The receiver board of our indoor airplane sits on a carbon stick, and carbon conducts. Design the piece that holds the board clear of it.

Use the stick's axis and the board's centre as datums. The stick is 1.5 mm square. The board's underside lies 2.4 mm above the axis. The board is 23 mm long, 30 mm wide and 0.8 mm thick, with two 1.05 mm holes on its centre line, 10 mm and 0.5 mm ahead of its centre. Screw heads, 0.8 mm high, hang under it on both sides; the nearest edges are 2.15 mm from the centre line. Along the stick you have from 20 mm ahead of the board's centre to 30 mm behind it.

Board and servos weigh 4.6 g. A crash at 400 m/s² makes that about 2 N forward. The board must sit square to the stick. 5,000 a year.

ABS insulates, takes glue and moulds well at this size.

The screw heads leave 4.3 mm between them, so the saddle is 3.5 mm wide and clears them by 0.4 mm a side. It is a bar 27 mm long and 1.2 mm thick, whose top carries the board. Its underside is 0.45 mm above the stick. Only two lugs, 2 mm long, close round the stick at the ends. That saves weight, and two grips 23 mm apart hold the board in line.

Each lug's hole is the stick's own 1.5 mm square, a push fit on the corners that squares the saddle. A 1.7 mm round through the same hole opens a way for glue along the flats.

Two 1.0 mm pegs enter the board's holes and end flush with its top. In a crash they share 2 N over 1.57 mm², or 1.3 MPa, before the glue helps. The mould parts through the pegs, and a slide from each end cores the holes. Nothing on the saddle fixes its place along the stick, so it is set by rule.

The part in build123d (millimetres):

```python
"""Receiver saddle. On the stick's axis, x runs aft from the saddle's front end and z up; the board's centre is at x = 17.

SADDLE_FROM, SADDLE_TO and BOARD_X are counted from a point on the stick 77 ahead of the board's centre.
"""

from build123d import *

MOUTH = 0.3  # chamfer at the mouth of a bore, socket or seat
LEAD_IN = 0.2  # chamfer or step at an outer edge
STICK = 1.5
GLUE_WAY = 1.7  # a fitting's hole is the stick's own square, and this round across its flats takes the glue
COLLAR = 3.5
COLLAR_R = 0.9
SADDLE_FROM, SADDLE_TO, SADDLE_LUG, SADDLE_UNDER = 60, 87, 2, 1.2  # keeps the board off the carbon
BOARD_X = 77
BOARD_Z = 2.4
BOARD_T = 0.8
BOARD_PEG, BOARD_PEGS = 1.0, [(-10, 0), (-0.5, 0)]  # the saddle's pegs in the board
ON_BASE = (Align.CENTER, Align.CENTER, Align.MIN)


def rod(d, start, end, mode=Mode.ADD, d_end=None):
    """A round bar or bore between two points, in the part being built."""
    run = Vector(end) - Vector(start)
    with Locations(Plane(start, z_dir=run)):
        if d_end:
            Cone(d / 2, d_end / 2, run.length, align=ON_BASE, mode=mode)
        else:
            Cylinder(d / 2, run.length, align=ON_BASE, mode=mode)


def slab(x, y, z, mode=Mode.ADD):
    """A box between two values on each axis, in the part being built."""
    with Locations((sum(x) / 2, sum(y) / 2, sum(z) / 2)):
        Box(abs(x[1] - x[0]), abs(y[1] - y[0]), abs(z[1] - z[0]), mode=mode)


def both(width):
    return -width / 2, width / 2


def stick_hole(mouth, end):
    """Its corners are a push fit, which squares the fitting on the stick; glue wicks in along its flats."""
    inward = Vector(end - mouth, 0, 0).normalized()
    slab((mouth, end), both(STICK), both(STICK), Mode.SUBTRACT)
    rod(GLUE_WAY, (mouth, 0, 0), (end, 0, 0), Mode.SUBTRACT)
    extrude(Plane((mouth, 0, 0), x_dir=(0, 1, 0), z_dir=inward) * Face(Wire.make_rect(STICK + 2 * MOUTH, STICK + 2 * MOUTH)), amount=MOUTH, taper=45, mode=Mode.SUBTRACT)


length = SADDLE_TO - SADDLE_FROM
with BuildPart() as saddle:
    slab((0, length), both(COLLAR), (SADDLE_UNDER, BOARD_Z))
    for start in (0, length - SADDLE_LUG):
        slab((start, start + SADDLE_LUG), both(COLLAR), (-COLLAR / 2, BOARD_Z))
    fillet(saddle.edges().filter_by(Axis.X).group_by(Axis.Z)[0], COLLAR_R)
    for x, y in BOARD_PEGS:
        rod(BOARD_PEG, (BOARD_X - SADDLE_FROM + x, y, BOARD_Z), (BOARD_X - SADDLE_FROM + x, y, BOARD_Z + BOARD_T))
    chamfer(saddle.edges().group_by(Axis.Z)[-1], MOUTH, LEAD_IN)
    stick_hole(length, 0)

result = saddle.part
```
